A small servo in a robot's forearm rotates the hand, and 200 links between the two are needed a year. The servo's horn faces down, with a 4 mm H7 centre bore and four M2 threads on an 8 mm circle. Two 17 x 26 x 5 bearings lie 1 to 11 mm below the horn's face. The hand's upper face is 25 mm below it; the hand has a 20.2 mm socket, 17 mm deep, and a cross hole for an M3 screw 10 mm under that face. Hand and load weigh 0.35 kg and hang some 90 mm below the bearings; the servo gives 1 N m at most. The hand must come off without opening the forearm.

The load is small: with the forearm level, 0.35 kg at 90 mm gives 0.3 N m, which two bearings side by side carry easily. The puzzle is reaching the M2 screws, so I make the hub a cup.

It is turned from 6061-T6, 42 mm long. The upper 11 mm is a 17 mm seat for the bearings' inner rings; below it the body is 20 mm across for 31 mm, of which 17 mm fill the hand's socket. A 12.5 mm bore comes up from the open end and leaves a 3 mm end wall. Four M2 cap screws go up inside it, and their heads, which reach 11.8 mm across on the 8 mm circle, just fit the bore.

A 2 mm spigot of 3.99 mm enters the horn and centres the bearings on the servo's axis.

The hand slides on last. One M3 thread through the cup's wall, 7 mm from the open end, takes its cross screw, and that screw alone holds the hand on the hub.

The model, in CadQuery:

```python
"""Wrist hub. z runs up from its open lower end to the horn's face at 42; the spigot stands above that."""

import cadquery as cq

WRIST_SOCKET = 17
WRIST_SCREW_Z = -10
HORN_PCD = 8
SMALL_HORN_BORE = 4
SPIGOT = 2
LEAD_IN, RING_FIT = 0.5, 0.006  # bearing seats are N7 outside, or H7 with retaining compound, and k5 inside

BODY_R, BODY_TOP = 20 / 2, 31
SEAT_R, HORN_FACE = (17 + RING_FIT) / 2, BODY_TOP + 11
SPIGOT_R, TOP = (SMALL_HORN_BORE - 0.01) / 2, HORN_FACE + SPIGOT
BORE_R, BORE_TOP = 12.5 / 2, 39
SCREW_R = 2 / 2

# (radius, z), with a lead-in at each end of a shaft or seat
profile = [
    (BODY_R - LEAD_IN, 0),
    (BODY_R, LEAD_IN),
    (BODY_R, BODY_TOP),
    (SEAT_R, BODY_TOP),
    (SEAT_R, HORN_FACE - LEAD_IN),
    (SEAT_R - LEAD_IN, HORN_FACE),
    (SPIGOT_R, HORN_FACE),
    (SPIGOT_R, TOP - LEAD_IN),
    (SPIGOT_R - LEAD_IN, TOP),
    (SCREW_R, TOP),
    (SCREW_R, BORE_TOP),
    (BORE_R, BORE_TOP),
    (BORE_R, 0),
]

horn_holes = cq.Workplane("XY").polarArray(HORN_PCD / 2, 45, 360, 4).circle(2.2 / 2).extrude(50)
side_hole = cq.Workplane("YZ").center(0, WRIST_SOCKET + WRIST_SCREW_Z).circle(3 / 2).extrude(-20)

result = (
    cq.Workplane("XZ")
    .polyline(profile)
    .close()
    .revolve(360, (0, 0, 0), (0, 1, 0))
    .cut(horn_holes)
    .cut(side_hole)
)
```
